Two cables run along the roll axis of a robot's forearm, through the middle of a gear shaft that spins at 2,250 rpm. They need a liner that turns with the forearm instead, at most 180° either way.

Measured from the rear end of the liner:
- Plain bush, bore 22.1, from 0 to 15. The liner turns in it at up to 270°/s.
- Spinning shaft and reducer input, bore 24, from 18 to 230. No contact allowed.
- Forearm flange, bore 22.05, from 251 to 276. It drives the liner, and the joint is never undone.

Each cable is 7 mm thick with a 12 mm plug on its end, and they are threaded one after the other. 100 a year.

When the second cable goes in, its plug has to pass the first cable: 12 + 7 = 19 mm. The bush fixes the outside at 22 mm. A wall of 1 mm leaves a 20 mm bore, so the plug gets by with 1 mm to spare, and a thicker wall would soon stop it.

That is a stock size of drawn tube, 22 × 1, so the piece is sawn to 273 mm and deburred. Such tube may measure 0.1 mm more or less outside, though, and at 22.1 mm it would neither enter the flange nor turn in the bush. Tube that measures over 22 mm is therefore first ground centreless to between 21.95 and 22 mm. I take stainless 304. It is smooth for the bush and the cables, doesn't rust where nobody can look, and keeps a thin wall stiff over the 236 mm between its two supports. The gap to the spinning shaft is 1 mm all round.

At the front it enters the flange by 22 mm and is glued there; the play, 0.05 mm or up to 0.15 mm with the thinnest tube, is room for the adhesive, a retaining compound made for such gaps. Over a joint so short, 0.15 mm would let the liner set askew by 0.15 / 22 × 254 = 1.7 mm at the bush, so a jig holds its rear end in line with the flange until the adhesive has set. The rear end stays free to turn.

The part in build123d (millimetres):

```python
"""Cable sleeve. Turns with the forearm, held at both ends; a plug passes it beside one lead."""

import math
from build123d import *

BARREL_X = (-60, 175)
J4_PLATE_T = 12
SLEEVE_D = 22
SLEEVE_WALL = 1
ROLL_X = 179
ROLL_T = 22
ROOT_X = ROLL_X + ROLL_T
WAYS = {"+x": Vector(1, 0, 0), "-x": Vector(-1, 0, 0), "+y": Vector(0, 1, 0), "-y": Vector(0, -1, 0), "+z": Vector(0, 0, 1), "-z": Vector(0, 0, -1)}
ORIGIN = (0, 0, 0)


def sin(degrees):
    return math.sin(math.radians(degrees))


def tan(degrees):
    return math.tan(math.radians(degrees))


def facing(point, way):
    """The plane through a point that looks the given way."""
    return Plane(point, (0, 1, 0) if way[1] == "x" else (1, 0, 0), WAYS[way])


def outline(corners):
    """A face through corners (u, v), or (u, v, radius) where they are rounded."""
    points, bends = [Vector(c[0], c[1]) for c in corners], []
    for k, (corner, point) in enumerate(zip(corners, points)):
        back, on = (points[k - 1] - point).normalized(), (points[(k + 1) % len(points)] - point).normalized()
        radius, half = corner[2] if len(corner) > 2 else 0, back.get_angle(on) / 2
        reach, rise = radius / tan(half), radius / sin(half) - radius
        bends.append([point + back * reach, point + (back + on).normalized() * rise, point + on * reach] if radius else [point])
    return joined(bends)


def joined(bends):
    """A face from corners (one point) and arcs (three points), with straight lines between them."""
    edges = []
    for bend, after in zip(bends, bends[1:] + bends[:1]):
        if len(bend) == 3:
            edges.append(Edge.make_three_point_arc(*bend))
        if (Vector(after[0]) - Vector(bend[-1])).length > 1e-6:
            edges.append(Edge.make_line(bend[-1], after[0]))
    return Face(Wire(edges))


def turned(profile, point=ORIGIN, way="+z", mode=Mode.ADD):
    """Revolves a profile of (diameter, height) or (diameter, height, radius) about an axis through a point."""
    plane = facing(point, way)
    section = Plane(plane.origin, plane.x_dir, -plane.y_dir) * outline([(c[0] / 2, *c[1:]) for c in profile])
    revolve(section, Axis(plane.origin, plane.z_dir), mode=mode)


def rod(d, span, point=ORIGIN, way="+z", mode=Mode.ADD, bore=0):
    turned([(bore, span[0]), (d, span[0]), (d, span[1]), (bore, span[1])], point, way, mode)


J4_PLATE_X = BARREL_X[0] - J4_PLATE_T

with BuildPart() as part:
    rod(SLEEVE_D, (0, ROOT_X - J4_PLATE_X), bore=SLEEVE_D - 2 * SLEEVE_WALL)

result = part.part
```
